This frame carries the right-hand running gear on the chassis, whose wall is at x 165. Datum: x outward from the machine's centreline, y rearward from its middle, z up from the floor; mm.

- Wheels: y ±97, z 83. Bush bores taper from 27.1 at x 168.5 to 26.25 at 208.8. A 4.2 screw seats each cap at x 200.
- Drive pinion: y −46.8, z 96.5. Its 18 mm press-in bush has its flange at x 174. The seal housing behind offers a 26.5 socket, x 150 to 155, through a 27.2 hole.
- Brush: y −133.8, z 46.2, 50 in radius, ends at x 156. Bearing barrel 19.7; two 2.9 screws at (−166.4, 51.4) and (−165.3, 36.6).
- Chassis bosses, 7.5 across for 3.5 screws, end at x 176: (−104, 122), (−58, 52), (72, 48), (124, 116).
- Side panel clips: 12 wide, 52 apart in height about y 0, z 101, at x 203.
- Front beam screw: 3.5, along y, at x 155, z 113. Its head seats at y −164 on the beam's 2.4 wall.

Worst load: 160 N on one wheel at x 191. Sun, chlorinated water. 20,000 a year.

The gears only mesh well if wheel, pinion and brush axes keep their distances, so all of them go into one moulding. ASA stands sun and pool water, and injection moulding gives stubs, seats and cups in one shot.

The base is a 3 mm plate. Each wheel runs on a hollow stub, 26 mm at its end and 26.85 at its root, with the screw boss inside. At the root, 160 N x 22.5 mm = 3,600 N mm on a section modulus of about 1,390 mm³ gives 2.6 MPa. The 3 mm plate round the root works far harder: 6 x 3,600 / (2π x 13.4 x 3²) is about 29 MPa, where ASA yields near 45. That holds by 1.6, but the corner is drawn sharp, which eats into the margin. It needs a 0.5 mm radius before the tool is made; the 0.7 mm lead-in of the wheel's bush clears it.

A hollow spigot, 26.3 mm at its tip, reaches back to x 150 into the seal housing. It lines up the pinion's bush with the motor shaft and keeps grit from the seal. The bush seat is 17.9 mm for a press fit; the brush seat is 20.

Four cups take the chassis bosses, so these carry the side load and not the screws. A hollow pedestal with two slots holds the side panel. Only the beam screw's hole lies across the pull, and one slide forms it.

The part in CadQuery (millimetres):

```python
"""Right side frame.

Z points outward from the plate's inner face, which lies at the brief's x 165.5. X is the brief's y, and Y its z.
"""

import math
import cadquery as cq

WALL = 2.4
DRAFT = 1
FINE_DRAFT = 0.6
LEAD_IN = 0.7
SCREW = dict(d=3.5, length=13, head=6.6, pilot=2.75, clear=3.9, boss=7.5)
SMALL_SCREW = dict(d=2.9, length=9.5, head=5.5, pilot=2.3, clear=3.2, boss=6.4)
LARGE_SCREW = dict(d=4.2, length=16, head=8, pilot=3.3, clear=4.6, boss=8.8)
AXLE_Y = 97
AXLE_Z = 83
MODULE = 2
RING_TEETH, PINION_TEETH = 65, 13
GEAR_CENTRES = MODULE * (RING_TEETH - PINION_TEETH) / 2
MOTOR_ANGLE, BRUSH_ANGLE = 15, 225  # round the front axle, from the rear upward
MOTOR_Y, MOTOR_Z = -AXLE_Y + GEAR_CENTRES * math.cos(math.radians(MOTOR_ANGLE)), AXLE_Z + GEAR_CENTRES * math.sin(math.radians(MOTOR_ANGLE))
BRUSH_Y, BRUSH_Z = -AXLE_Y + GEAR_CENTRES * math.cos(math.radians(BRUSH_ANGLE)), AXLE_Z + GEAR_CENTRES * math.sin(math.radians(BRUSH_ANGLE))
BUSH_OD = 18
BUSH_SEAT_X = 174
SPIGOT_D = 26.3
SPIGOT_X = 150
WEB_X = 205.5
WEB = 3
WHEEL_FACE_X = WEB_X + WEB
STUB_OD = 26
STUB_END_X = WHEEL_FACE_X + 0.5
CAP_SEAT_X = 200
CLIP_WIDTH = 12
FRAME_X, FRAME_THICK, FRAME_R = 165.5, 3, 66
CHEEK_X, CHEEK_R, CHEEK_TOP, LOBE_AT, LOBE_R = 157.5, 73, 102, (-144, 52), 36
FRAME_SCREWS = [(-104, 122), (-58, 52), (72, 48), (124, 116)]
FRAME_SEAT_X = 176
BEARING_SCREW_R, BEARING_SCREW_ANGLE, BEARING_SCREW_SPREAD = 33, 184, 13
PEDESTAL = (28, 78)  # carries the side panel
PEDESTAL_Z, PEDESTAL_X, PANEL_CLIP_SPAN = 101, 203, 52
BRUSH_SEAT = 20
BEAM_SCREW, BEAM_SEAT_Y = (155, 113), -164


def tan(degrees):
    return math.tan(math.radians(degrees))


def polar(radius, degrees, about=(0, 0)):
    return about[0] + radius * math.cos(math.radians(degrees)), about[1] + radius * math.sin(math.radians(degrees))


def post(at, tip, root, d, draft=DRAFT):
    """A drafted boss or core pin along Z, d across at its tip."""
    height = abs(tip - root)
    wide = d + 2 * height * tan(draft)
    cone = cq.Solid.makeCone(wide / 2, d / 2, height, cq.Vector(*at, root), cq.Vector(0, 0, 1 if tip > root else -1))
    return cq.Workplane(obj=cone)


def pilot(at, mouth, floor, screw):
    """The drafted hole that a screw for plastics cuts its thread in."""
    return post(at, floor, mouth, screw["pilot"] - 2 * abs(floor - mouth) * tan(FINE_DRAFT), FINE_DRAFT)


def rounded(size, corner):
    sketch = cq.Sketch().rect(*size)
    return sketch.vertices().fillet(corner).reset() if corner else sketch


def pad(at, tip, root, size, corner=0, draft=DRAFT):
    """A drafted block, rib or core along Z, of that size at its tip."""
    grow = abs(tip - root) * tan(draft)
    wide = rounded([s + 2 * grow for s in size], corner and corner + grow)
    narrow = rounded(size, corner).moved(cq.Location((0, 0, tip - root)))
    return cq.Workplane("XY", origin=(*at, root)).placeSketch(wide, narrow).loft(ruled=True)


def turned(profile):
    """A ring or disc about Z from its (radius, z) section."""
    return cq.Workplane("XZ").polyline(profile).close().revolve(360, (0, 0, 0), (0, 1, 0))


def mouth(z, d, way, size=LEAD_IN):
    """What a lead-in takes from a bore of diameter d that opens at z, upward (1) or downward (-1)."""
    deep = z - way * (size + 0.2)
    return turned([(0, z), (d / 2 + size, z), (d / 2 - 0.2, deep), (0, deep)])


def shaft_end(z, d, way, size=LEAD_IN):
    """What a lead-in takes from a shaft of diameter d that ends at z, pointing up (1) or down (-1)."""
    return turned([(d / 2 - size, z), (d / 2 + 1, z), (d / 2 + 1, z - way * (size + 1))])


PINION_SEATS = [((MOTOR_Y, MOTOR_Z), BUSH_OD - 0.1), ((BRUSH_Y, BRUSH_Z), BRUSH_SEAT)]


def bearing_screws():
    return [polar(BEARING_SCREW_R, BEARING_SCREW_ANGLE + way * BEARING_SCREW_SPREAD, (BRUSH_Y, BRUSH_Z)) for way in (1, -1)]


def frame_plate():
    """The side frame's plate: X is the robot's Y, Y its Z."""
    front = cq.Workplane("XY").box(2 * AXLE_Y, AXLE_Z, FRAME_THICK, centered=False).translate((-3 * AXLE_Y, AXLE_Z - FRAME_R, 0))
    cheek = cq.Workplane("XY", origin=(-AXLE_Y, AXLE_Z, 0)).circle(CHEEK_R).extrude(FRAME_THICK).intersect(front)
    body = cq.Workplane("XY", origin=(0, AXLE_Z, 0)).slot2D(2 * (AXLE_Y + FRAME_R), 2 * FRAME_R).extrude(FRAME_THICK)
    lobe = cq.Workplane("XY", origin=(*LOBE_AT, 0)).circle(LOBE_R).extrude(FRAME_THICK)
    return cheek.union(body).union(lobe)


def cheek_rim():
    """The cheek's front edge, turned in toward the brush; it thins by its draft."""
    deep = CHEEK_X - FRAME_X
    outer = [post((-AXLE_Y, AXLE_Z), deep, 0, 2 * CHEEK_R - 0.4), post(LOBE_AT, deep, 0, 2 * LOBE_R - 0.4)]
    inner = [post((-AXLE_Y, AXLE_Z), 0, deep, 2 * (CHEEK_R - 2.6)), post(LOBE_AT, 0, deep, 2 * (LOBE_R - 2.6))]
    ends = pad((LOBE_AT[0] - 30, CHEEK_TOP / 2 - 0.2), deep, 0, (60, CHEEK_TOP))
    return outer[0].union(outer[1]).cut(inner[0]).cut(inner[1]).intersect(ends)


def make_right_side_frame():
    face, stub, seat, top = FRAME_THICK, STUB_END_X - FRAME_X, FRAME_SEAT_X - FRAME_X, PEDESTAL_X - FRAME_X
    axles, spigot = [(-AXLE_Y, AXLE_Z), (AXLE_Y, AXLE_Z)], SPIGOT_X - FRAME_X
    cap, lug, lug_at = CAP_SEAT_X - FRAME_X, BEAM_SCREW[0] - FRAME_X, (BEAM_SEAT_Y + WALL + 7, BEAM_SCREW[1])
    above = cq.Workplane("XY", origin=(0, 0, stub))

    frame = frame_plate().union(cheek_rim())

    for at in axles:  # hollow stub axles, each round its screw boss
        frame = (
            frame.union(post(at, stub, face, STUB_OD, FINE_DRAFT))
            .cut(post(at, face, stub, STUB_OD - 5.8 - 2 * (stub - face) * tan(FINE_DRAFT), FINE_DRAFT))
            .union(post(at, cap, face, LARGE_SCREW["boss"], FINE_DRAFT))
            .cut(pilot(at, cap, cap - 15, LARGE_SCREW))
            .cut(post(at, cap - 17, 0, 4))
            .cut(shaft_end(stub, STUB_OD, 1).translate((*at, 0)))
        )

    # spigot that centres the seal housing, and shields its seal from grit
    motor = (MOTOR_Y, MOTOR_Z)
    frame = (
        frame.union(post(motor, spigot, 0, SPIGOT_D, FINE_DRAFT))
        .cut(post(motor, 0, spigot, SPIGOT_D - 2 * WALL - 0.3, FINE_DRAFT))
        .cut(shaft_end(spigot, SPIGOT_D, -1, 1).translate((*motor, 0)))
    )

    for at, bore in PINION_SEATS:  # seats of the two pinions' bearings, with a lead-in
        frame = (
            frame.union(post(at, BUSH_SEAT_X - FRAME_X, face, bore + 5))
            .copyWorkplane(above)
            .pushPoints([at])
            .hole(bore)
            .cut(mouth(0, bore, -1, 0.5).translate((*at, 0)))
            .cut(mouth(BUSH_SEAT_X - FRAME_X, bore, 1, 0.4).translate((*at, 0)))
        )

    for at in FRAME_SCREWS:  # cups that take the chassis' bosses
        frame = frame.union(post(at, seat + WALL, face, SCREW["boss"] + 0.3 + 2 * WALL))
        frame = frame.cut(post(at, seat, 0, SCREW["boss"] + 0.3))
    frame = frame.copyWorkplane(above).pushPoints(FRAME_SCREWS).hole(SCREW["clear"])

    frame = (
        frame.copyWorkplane(cq.Workplane("XY", origin=(0, 0, face)))
        .pushPoints(bearing_screws())
        .hole(SMALL_SCREW["clear"], face)
    )

    # pedestal with the slots for the side panel's clips
    slots = (
        cq.Workplane("XY", origin=(0, PEDESTAL_Z, top))
        .rarray(1, PANEL_CLIP_SPAN - 4, 1, 2)
        .rect(CLIP_WIDTH + 0.4, 4)
        .extrude(-WALL)
    )
    frame = (
        frame.union(pad((0, PEDESTAL_Z), top, face, PEDESTAL, 6, 1.5))
        .cut(pad((0, PEDESTAL_Z), top - WALL, 0, [s - 2 * WALL for s in PEDESTAL], 3.6, 1.5))
        .cut(slots)
    )

    # cored lug for the front beam's screw
    screw_hole = pilot((0, 0), 0, 12.5, SCREW).rotate((0, 0, 0), (0, 1, 0), 90).translate((lug_at[0] - 7.5, lug_at[1], lug))
    return (
        frame.union(pad(lug_at, lug - 4, face, (13.9, 7.4), 0, FINE_DRAFT))
        .cut(pad(lug_at, lug + 3.6, face + 1, (9.4, 3.2), 0))
        .cut(screw_hole)
    )


result = make_right_side_frame()
```
